- Two of these links form the upper half of the toggle that closes a breaker's contacts. They work side by side, one on each face of a cradle plate 2.5 mm thick.
- Upper end: a hardened pin through the cradle. It has 3 mm ends, and its shoulders are 1.35 mm either side of the middle. Pin and links must move as one piece.
- Lower end: a 4 mm hardened knee pin, 20.5 mm from the upper one, which turns in the links.
- Spring coils sweep past the upper end, 3.85 mm from the middle. The upper pin's heads, 0.6 mm high, also need room there.
- Load: the springs and contacts press the pair with at most 2 x 200 + 250 = 650 N, so 325 N a link.
- Motion: about 31° at each switching, 8,000 times, greased.
- Demand is 120,000 a year.

Each link is a flat strut with two holes, so it is pierced and blanked from DC01 sheet and zinc plated. The load is too low to need a stronger steel.

- **Thickness:** 1.5 mm. With the pin's head the link reaches 1.35 + 1.5 + 0.6 = 3.45 mm from the middle, 0.4 mm clear of the springs. A 2 mm link would reach 3.95 mm and rub on them.
- **Width:** 7.6 mm with round ends. Beside the larger hole 3.5 x 1.5 = 5.25 mm² is left, so the stress is 325 / 5.25 = 62 MPa.
- **Upper hole:** 3 mm, riveted on the pin's end. This ties both links to one pin, so they swing together.
- **Lower hole:** 4.1 mm, which turns on the 4 mm knee pin with 0.1 mm of play. Bearing pressure is 325 / (4 x 1.5) = 54 MPa, low enough for soft steel on a greased hard pin.

The part in CadQuery (millimetres):

```python
"""Upper link."""

import math

import cadquery as cq

KNEE = (5, 47.5)
LINK_PIN = (4, 68)
PIN_D = 4
TENON_D = 3
PLAY = 0.1
SHEET_T = 1.5

length = math.dist(LINK_PIN, KNEE)

result = (
    cq.Workplane("XY")
    .center(length / 2, 0)
    .slot2D(length + 7.6, 7.6)
    .extrude(SHEET_T)
)
result = result.cut(cq.Workplane("XY").circle(TENON_D / 2).extrude(SHEET_T))
result = result.cut(
    cq.Workplane("XY").center(length, 0).circle((PIN_D + PLAY) / 2).extrude(SHEET_T)
)
```
